Two horizontal arms reach out over a conveyor and guide a crossbar that pulls film. Each arm fills the 1810 mm between two end plates, and each end is held by two M8 screws, 31 mm above and below the middle. The first 194 mm at the root rest on a bracket with four M8 screws from below. A 40 mm wide guide rail, 1800 mm long, runs along the middle of the inner face with M5 screws every 100 mm. Sensors, cable trays and hangers go on the top, bottom and outer faces, at places that change from order to order. Half the crossbar, 75 N, travels out to 1551 mm from the bracket and may bend the arm by no more than 2 mm. We need 80 arms a year.

So many fittings at changing places call for continuous slots, and an extruded profile gives those without any machining. In 6063 it is 50 mm wide and stands 100 mm high, because the load bends it vertically.

There are five 8 mm T-slots: one in the top, one in the bottom, two in the outer face and one in the middle of the inner face. The rail covers this last one, and each of its screws finds its own nut there, so no row of holes has to match.

The inside is hollow, with outer walls of 3 mm. That leaves a second moment of about 1.75 million mm⁴, and the crossbar bends the arm by 75 x 1551³ / (3 x 70 000 x 1.75 million) = 0.8 mm.

Two round cores run the full length, 31 mm above and below the middle. At each end they are tapped M8, 25 mm deep, which fixes the ends without any brackets.

The model, in build123d:

```python
"""Arm."""

from build123d import *

X, Y, Z = Vector(1, 0, 0), Vector(0, 1, 0), Vector(0, 0, 1)
SIDES = (-1, 1)
ARM_W = 50
ARM_H = 100
CORE_Z = 31
BELT_PITCH = 8
BELT_SPAN = 239 * BELT_PITCH
END_L = 90
END_PLATE_T = 6
CORE_THREAD = 25
ARM_L = BELT_SPAN - END_L - 2 * END_PLATE_T
SLOT = [(4.1, 0), (4.1, 3), (8, 3), (8, 6), (5, 12)]  # half of an 8 mm T-slot: across, deep
SLOT_Z = 25


def outline(corners):
    """A sketch through corners (x, y), or (x, y, radius) where they are rounded."""
    points = [c[:2] for c in corners]
    if sum(a[0] * b[1] - a[1] * b[0] for a, b in zip(points, points[1:] + points[:1])) < 0:
        points.reverse()
    with BuildSketch() as sketch:
        Polygon(*points, align=None)
        for x, y, radius in (c for c in corners if len(c) > 2):
            fillet(sketch.vertices().sort_by_distance((x, y, 0))[0], radius)
    return sketch.sketch


def mirrored(half):
    """The corners of an outline that is symmetric about x = 0."""
    return [*half, *((-x, *rest) for x, *rest in reversed(half) if x)]


def boss(d, length, way, *points, mode=Mode.ADD):
    with Locations(*(Plane(p, z_dir=way) for p in points)):
        Cylinder(d / 2, length, align=(Align.CENTER, Align.CENTER, Align.MIN), mode=mode)


def drill(d, depth, way, *points):
    boss(d, depth, way, *points, mode=Mode.SUBTRACT)


def t_slot(face, way, along=0):
    """Corners of a T-slot in the face at that distance from the middle, which looks along way."""
    points = [way * (face - deep) + Z.cross(way) * (along + across) for across, deep in mirrored(SLOT)]
    return [(p.X, p.Y) for p in points]


def arm_section():
    """x points outward. The rail covers the slot in the inner face."""
    room = [(-10, 1.5), (22, 1.5), (22, 14), (18, 14), (10, 18), (10, 24), (-3, 24), (-7, 28), (-7, 35), (-11, 43), (-11, 47), (-22, 47), (-22, 11), (-18, 11), (-10, 7)]
    corner = [(11, 47), (11, 43), (8, 35), (18, 36), (22, 36), (22, 47)]
    cuts = [outline(t_slot(ARM_H / 2, Y * up)) for up in SIDES] + [outline(t_slot(ARM_W / 2, X, up * SLOT_Z)) for up in SIDES]
    cuts += [outline(t_slot(ARM_W / 2, -X))]
    cuts += [outline([(x, up * y, 1) for x, y in void]) for void in (room, corner) for up in SIDES]
    with BuildSketch() as section:
        RectangleRounded(ARM_W, ARM_H, 3)
        add(cuts, mode=Mode.SUBTRACT)
        with Locations((0, CORE_Z), (0, -CORE_Z)):
            Circle(3.4, mode=Mode.SUBTRACT)
    return section.sketch


with BuildPart() as arm:
    extrude(arm_section(), ARM_L)
    drill(8, CORE_THREAD, Z, (0, CORE_Z, 0), (0, -CORE_Z, 0))
    drill(8, CORE_THREAD, -Z, (0, CORE_Z, ARM_L), (0, -CORE_Z, ARM_L))

result = arm.part
```
